The job: grip a turning lead screw and pull a syringe pump's carriage along, yet let go when the user turns a rod. Datum is the rod's axis; positions are (back, up).

- Rod: 5 mm square, turns 21 degrees to release.
- Bearings: 10.2 mm holes, 3 mm deep, at both ends of a pocket 12.4 mm long.
- Screw at (0, -19): steel, 8 mm, root 5.8, lead 1. Buttress thread, 5 degrees on the load flank and 32 on the back. The nut must leave it toward the front.
- A spring, 10 mm outside with 0.9 mm wire, pushes it backward along the screw's height with 18 N. It is seated at -30.2 and is 21.9 long when fitted.
- A 7 N ball plunger presses on one end face at (-1.8, -11.3), toward the end that takes the thrust.
- Thrust 100 N. Air humidity varies.
- 10,000 a year.

Fine teeth have to engage thousands of times on steel without chipping. Plain nylon is tough enough and wears well. It swells in damp air, so the hubs are 9.8 mm in their 10.2 mm holes and stay free.

The teeth sit on the front side and cover about a third of the circle, so a 21 degree swing at 19 mm moves them some 6.8 mm, well clear of the 1.1 mm deep thread. There are 12, as rings leaning 2.6 degrees, which follow the helix closely over so short an arc. They are pointed and stop short of the root, so the flanks seat first. Sharing 100 N evenly, they see about 1.2 N/mm². A mould slide forms them from the side.

The 5 degree flank pushes the nut off with 100 x tan 5 = 9 N, half the spring's force. A peg inside the spring keeps it from slipping off. The square hole has 0.05 mm of play at its middle. A cored hole thins the arm and leaves a 2.5 mm skin under the ball plunger.

The part in FreeCAD (millimetres):

```python
"""Half nut."""

from math import atan2, degrees, pi, radians, tan

import FreeCAD as App
import Part
from FreeCAD import Vector

DRAFT = 1
SCREW_AT = (0, -19)
SCREW_D = 8
LEAD, ROOT_D, ROOT_FLAT, LOAD_FLANK, BACK_FLANK = 1, 5.8, 0.1, 5, 32  # a buttress thread: the steep flank drives, the other guides the half nut in and wedges out the play
PLATE = 3
NUT_L = 12
NUT_R = 8.2
NUT_W = 0.03
POCKET_L = 12.4
NUT_MID = NUT_W + NUT_L / 2
SQUARE = 5
HUB_D = 10
NUT_HUB = HUB_D - 0.2  # the half nut's nylon hubs have room to swell


def post(at, d, z0, z1, taper=DRAFT):
    """A round boss or cored hole, d across at z0, that narrows by its draft toward z1."""
    base, axis, high = Vector(*at, z0), Vector(0, 0, z1 - z0), abs(z1 - z0)
    if taper:
        return Part.makeCone(d / 2, d / 2 - high * tan(radians(taper)), high, base, axis)
    return Part.makeCylinder(d / 2, high, base, axis)


def outline(points, r, z, inset=0):
    """The counterclockwise polygon at z, its corners rounded by r, then drawn in by the inset."""
    corners = [Vector(x, y, z) for x, y in points]
    arcs = []
    for i, corner in enumerate(corners):
        a = (corner - corners[i - 1]).normalize()
        b = (corners[(i + 1) % len(corners)] - corner).normalize()
        # outward normals of the two sides
        na, nb = Vector(a.y, -a.x, 0), Vector(b.y, -b.x, 0)
        signed_r = r if a.cross(b).z > 0 else -r
        center = corner - (na + nb) * (signed_r / (1 + na.dot(nb)))
        middle = (na + nb).normalize()
        arcs.append([center + n * (signed_r - inset) for n in (na, middle, nb)])
    edges = []
    for i, arc in enumerate(arcs):
        edges.append(Part.Arc(*arc).toShape())
        edges.append(Part.LineSegment(arc[2], arcs[(i + 1) % len(arcs)][0]).toShape())
    return Part.Wire(edges)


def square(side, z):
    s = side / 2
    return Part.makePolygon([Vector(x, y, z) for x, y in ((-s, -s), (s, -s), (s, s), (-s, s), (-s, -s))])


def flanks(height, play=0):
    """The back and the load flank of the thread's groove at a height over its root, as (radius, z)."""
    return [(ROOT_D / 2 + height, s * (ROOT_FLAT / 2 - play + height * tan(radians(angle)))) for s, angle in ((-1, BACK_FLANK), (1, LOAD_FLANK))]


THREAD_H = (SCREW_D - ROOT_D) / 2
NUT_FACE = -2


def nut_thread():
    """The room for the screw, less the nut's teeth: pointed rings that lean at the lead angle."""
    count, play = round(NUT_L / LEAD), 0.02
    profile = [flanks(0.05, play)[1], flanks(0.3, play)[0], *flanks(THREAD_H + 0.12, play)]
    points = [Vector(x, 0, z) for x, z in profile]
    tooth = Part.Face(Part.makePolygon(points + points[:1])).revolve(Vector(0, 0, 0), Vector(0, 0, 1), 360)
    lean = App.Rotation(Vector(1, 0, 0), -degrees(atan2(LEAD, pi * (SCREW_D + ROOT_D) / 2)))
    teeth = []
    for k in range(count):
        place = App.Placement(Vector(*SCREW_AT, NUT_MID + (k - (count - 1) / 2) * LEAD), lean)
        teeth.append(tooth.transformed(place.toMatrix()))
    return post(SCREW_AT, SCREW_D + 0.16, -1, POCKET_L + 1, 0).cut(teeth)


def make_half_nut():
    v, mid = SCREW_AT[1], NUT_MID
    slope = tan(radians(0.6))
    plan = [(-5.6, 2.5), (-5.6, -2.5), (-4, -6), (-4, v + 7), (-NUT_R, v + 2.6), (-NUT_R, v - 2.6), (-5, v - 6), (NUT_FACE, v - 6), (NUT_FACE, v + 5), (3.6, v + 6), (3.6, v + 9), (1, -8), (1, -5.6),
            (2.5, -5.6), (5.6, -2.5), (5.6, 2.5), (2.5, 5.6), (-2.5, 5.6)]
    body = Part.makeLoft([outline(plan, 0.6, z, abs(z - mid) * slope) for z in (NUT_W, mid, NUT_W + NUT_L)], True, True)
    hubs = [post((0, 0), NUT_HUB, NUT_W, 0.2 - PLATE, 0), post((0, 0), NUT_HUB, NUT_W + NUT_L, NUT_L + PLATE, 0)]

    # peg for the spring
    peg = Part.makeBox(5, 4.4, 3, Vector(-NUT_R - 0.5 - 5 / 2, v - 4.4 / 2, mid - 1.5))
    peg = peg.makeFillet(0.5, [e for e in peg.Edges if e.BoundBox.ZLength > 2.9])

    nut = body.multiFuse(hubs + [peg]).removeSplitter()
    bore = Part.makeLoft([square(SQUARE + 0.05 + 2 * abs(z - mid) * slope, z) for z in (-PLATE, mid, POCKET_L + PLATE)], True, True)
    nut = nut.cut(bore)
    nut = nut.cut([nut_thread(), post((-0.7, v + 8), 2.6, NUT_W, NUT_W + NUT_L - 2.5)])
    return nut.removeSplitter()


result = make_half_nut()
Part.show(result)
```
